At each mouth of a UV-C crop tunnel, a flap on either side stops light from escaping past the plants yet lets foliage push through. In distance from the tunnel's centre line and height above ground, the frame has M4 threads at (530, 900), (530, 1050), (530, 1300), (530, 1420), (513, 1550), (466, 1622) and (413, 1675), with a 20 mm wide clamp strip along that line; a rib limits the outer side at 548, curving inward above 1466 on a 238 mm radius to a 45° slope. The frame's threaded face backs the flap on the tunnel's side, and is 60 wide, from the rib in to 488. Foliage reaches 425 from the centre up to 1,500 high, the lowest lamp is at 940, UV-C and rain reach the flap all night, and 160 are needed a year.

It has to yield to leaves and outlast UV-C, ozone and rain, so I choose black EPDM sheet, 2 mm thick. The inner edge stands 395 mm from the centre and overlaps the widest foliage by 30 mm. Where plants leave the tunnel, about 125 mm of free rubber inside the clamp strip bends out of the way. Where they enter, the flap bends over the frame's edge at 488 mm, and 93 mm is free.

The hem at 875 mm lies 65 mm below the lowest lamp's axis. The outer edge keeps 5 mm from the rib and follows it round the shoulder with a 233 mm radius, so the shoulder is covered too. Seven 4.5 mm holes take the clamp screws.

The piece is flat and cut straight from sheet. Turned over, it fits the other side, so one cutting pattern serves all four.

The part in OpenSCAD (millimetres):

```openscad
// Side flap.
// Its outer edge follows the rib round the shoulder and up the flank.

$fn = 96;

ARCH_Y = 610;
SPRING = 1466;
ARCH_R = 300;
FLANK_ANGLE = 45;
FLAP = 2;
FLAP_Y = 395;
FLAP_HEM = 875;
STRIP_DEPTH = 80;
STRIP_WIDE = 20;
STRIP_END = 85;  // the clamp strip of a side flap ends this far along the flank
FLAP_SCREWS = [  // [facet, along]
    for (z = [900, 1050, 1300, 1420]) [0, z - SPRING],
    [22.5, 0],
    [45, 0],
    [45, STRIP_END - 10]
];
CLEAR_M4 = 4.5;

depth = STRIP_DEPTH - STRIP_WIDE / 2 - 3;
edge = ARCH_Y - depth;
shoulder_r = ARCH_R - depth;
knee = SPRING + shoulder_r * tan(FLANK_ANGLE / 2);

// A place on the arch, seen from the front end, X outward.
// facet: 0 is the wall, 45 the flank.
module seen(facet, along, depth) {
    translate([ARCH_Y - ARCH_R, SPRING])
        rotate(facet)
            translate([ARCH_R - depth, along])
                children();
}

module sheet() {
    offset(r = 3) offset(delta = -3)
        polygon([
            [FLAP_Y, FLAP_HEM],
            [edge, FLAP_HEM],
            for (a = [0 : FLANK_ANGLE])
                [ARCH_Y - ARCH_R + shoulder_r * cos(a), SPRING + shoulder_r * sin(a)],
            [FLAP_Y, knee + edge - FLAP_Y]
        ]);
}

module side_flap() {
    linear_extrude(FLAP)
        difference() {
            sheet();
            for (s = FLAP_SCREWS)
                seen(s[0], s[1], STRIP_DEPTH)
                    circle(d = CLEAR_M4);
        }
}

side_flap();
```
